Background: a strap-on powered shoe rolls on six small wheels, and this part joins each tyre to its metal core. Measure z from the wheel's middle plane, positive outward.

Requirements:
- Tyre: 58 mm across, 22 mm wide, cast or moulded onto the part in TPU, at least 1.2 mm thick over it. It must not creep round or come off sideways.
- Core: aluminium hexagon, 13 mm across flats, between two round collars of 12.6 mm. It runs from z = −6.4 to 7.5.
- A screw with an 11.8 mm flange seats on the core's outer end.
- The axle's fixed boss, 25.6 mm across, reaches into the wheel from inside up to z = −6.5 and must never be touched.
- Landing load 1.25 kN on one wheel; drive torque up to 10 N m.
- Light, for wet floors; 36,000 a year.

At 36,000 a year a moulding is the obvious route, and glass-filled nylon is stiff enough for thin walls. The hub is moulded round the core. The hexagon carries the torque, and the nylon closes round the narrower collars, so the core can't slide out.

The axle boss takes up only the inner 4.5 mm of the wheel's width, so a full disc could sit nearer the middle. It sits at the outer face, where it closes the wheel to dirt and lets every pocket open the same way. Out to 36 mm across it is 1.7 mm thick, less a ring groove 0.5 mm deep. The rim, 18 mm wide and 1.9 mm thick, would hang from it like a cup. Sixteen ribs, 1.2 mm at the root, therefore tie rim to centre. Their edges stop at z = −5.4, which leaves 1.1 mm to the boss, then sweep outward past it to reach the rim's open edge.

At 40 mm across, the disc's outside steps back to z = 9 for the tyre. A pocket floor that sloped evenly from z = 8.7 at 36 mm across to z = 7.6 at the rim would leave only 0.7 mm of nylon there between the ribs. That is too thin a neck for glass-filled nylon on its way to the rim. The pockets' floor therefore slopes from z = 8.7 at 36 mm across to z = 7.4 at 40 mm, and stays there out to the rim; this leaves at least 1.3 mm.

A low rib runs round the rim and keys the tyre sideways. It sits at the mould's parting, so it costs no slide. But rim and rib are round, so their shape alone wouldn't keep the tyre from creeping round. The rim is therefore coated with a bonding agent for polyurethane on nylon before the tyre goes on. At 10 N m the bond then carries 10,000 / 25.8 = 388 N on about 2,900 mm², or 0.13 N/mm², which is little for such a bond. Pockets and ribs have draft and rounded roots. A 12.6 mm recess, widening outward, sinks the screw's head.

CAD program (CadQuery, mm):

```python
"""Wheel hub."""

import math

import cadquery as cq

WHEEL_W = 22
RIM_R = 25.8
DISC_R = 20
RIM_W = 18
HUB_WALL, RIM_WALL, HUB_D, HUB_RIBS = 1.7, 1.9, 18, 16
HUB_RIB_T, HUB_RIB_DRAFT = 1.2, 0.5  # a rib at its root, and its draft in degrees
HUB_RIB_KNEE, HUB_RIB_SWEEP = 18, 20  # where a rib's edge turns out toward the rim's, and its radius there
WHEEL_SEAT = 7.5
INSERT_HEX = 13
INSERT_D = 12.6
INSERT_COLLAR = 2
BOSS_REACH, END_PLAY = 6.5, 0.1  # the bosses reach into the wheels and end so far from their middles
CORNER_R, ROOT_R = 0.8, 0.5  # in mouldings: between walls, and at the roots of bosses and ribs


def polygon(corners):
    """A polygon of (x, y) or (x, y, corner radius)."""
    sketch = cq.Sketch().polygon([c[:2] for c in [*corners, corners[0]]])
    for c in corners:
        if len(c) > 2:
            sketch = sketch.reset().vertices(cq.selectors.NearestToPointSelector((*c[:2], 0))).fillet(c[2])
    return sketch.reset()


def revolved(section, angle=360):
    """An (x, z) section turned about Z."""
    return cq.Workplane("XZ").placeSketch(section).revolve(angle, (0, 0, 0), (0, 1, 0))


def turned(steps):
    """A round body about Z through (diameter, z) steps."""
    return revolved(polygon([(0, steps[0][1]), *[(d / 2, z) for d, z in steps], (0, steps[-1][1])]))


def hub_envelope():
    """The hub's outside, which the tyre is moulded round; the rib at the parting keys the tyre sideways, and a bonding agent keeps it from creeping round."""
    half, face = RIM_W / 2, WHEEL_W / 2 - 0.6
    rim, disc = 2 * RIM_R, 2 * DISC_R
    return turned([(rim - 0.4, -half), (rim, -0.8), (rim + 2, -0.7), (rim + 2.1, 0), (rim + 2, 0.7), (rim, 0.8), (rim - 0.4, half), (disc, half), (disc - 1.6, face)])


INSERT_Z = END_PLAY - BOSS_REACH


def insert_outside():
    """A hexagon between two collars, which the hub is moulded round."""
    low, high, r = INSERT_Z + INSERT_COLLAR, WHEEL_SEAT - INSERT_COLLAR, INSERT_D / 2
    section = polygon([(0, INSERT_Z), (r, INSERT_Z), (r, low, 0.4), (INSERT_HEX, low), (INSERT_HEX, high), (r, high, 0.4), (r, WHEEL_SEAT), (0, WHEEL_SEAT)])
    hexagon = cq.Workplane("XY").polygon(6, INSERT_HEX / math.cos(math.pi / 6)).extrude(WHEEL_W, both=True)
    return revolved(section).intersect(hexagon)


half, face, nose = RIM_W / 2, WHEEL_W / 2 - 0.6, INSERT_Z + 1
floor, inside = face - HUB_WALL, RIM_R - RIM_WALL

# A pocket between boss, rim and two ribs, open toward the shoe; its floor steps back with the disc's outside
section = polygon([(HUB_D / 2 - 0.15, -half), (inside, -half), (inside - 0.2, half - HUB_WALL + 0.1, CORNER_R), (DISC_R, half - HUB_WALL + 0.1, 2), (DISC_R - 2, floor, 2), (HUB_D / 2 + 0.1, floor, 1.2)])
rib = (
    cq.Workplane("XY", origin=(RIM_R / 2, 0, floor + 0.1))
    .rect(RIM_R, HUB_RIB_T)
    .extrude(-(floor + half + 0.2), taper=HUB_RIB_DRAFT)
)
pocket = (
    revolved(section, 360 / HUB_RIBS)
    .cut(rib)
    .cut(rib.rotate((0, 0, 0), (0, 0, 1), 360 / HUB_RIBS))
)
pocket = (
    pocket.edges()
    .filter(lambda e: e.geomType() != "CIRCLE" and e.Center().z > 0.1 - half)
    .fillet(ROOT_R)
)
pockets = (
    cq.Workplane("XY")
    .polarArray(0, 0, 360, HUB_RIBS)
    .eachpoint(lambda loc: pocket.val().moved(loc))
)

# The ribs clear the axle boss, then sweep out to carry the rim over its whole width
hub = hub_envelope().cut(
    revolved(polygon([(0, -half), (inside + 0.2, -half), (HUB_RIB_KNEE, nose, HUB_RIB_SWEEP), (0, nose)]))
)
hub = hub.cut(pockets)

# Face: a ring groove and the recess for the screw
hub = hub.cut(revolved(polygon([(12, face), (12.5, face - 0.5), (13.5, face - 0.5), (14, face)])))
hub = hub.cut(turned([(INSERT_D, WHEEL_SEAT), (14.5, face)]))
hub = hub.cut(insert_outside())

result = hub
```
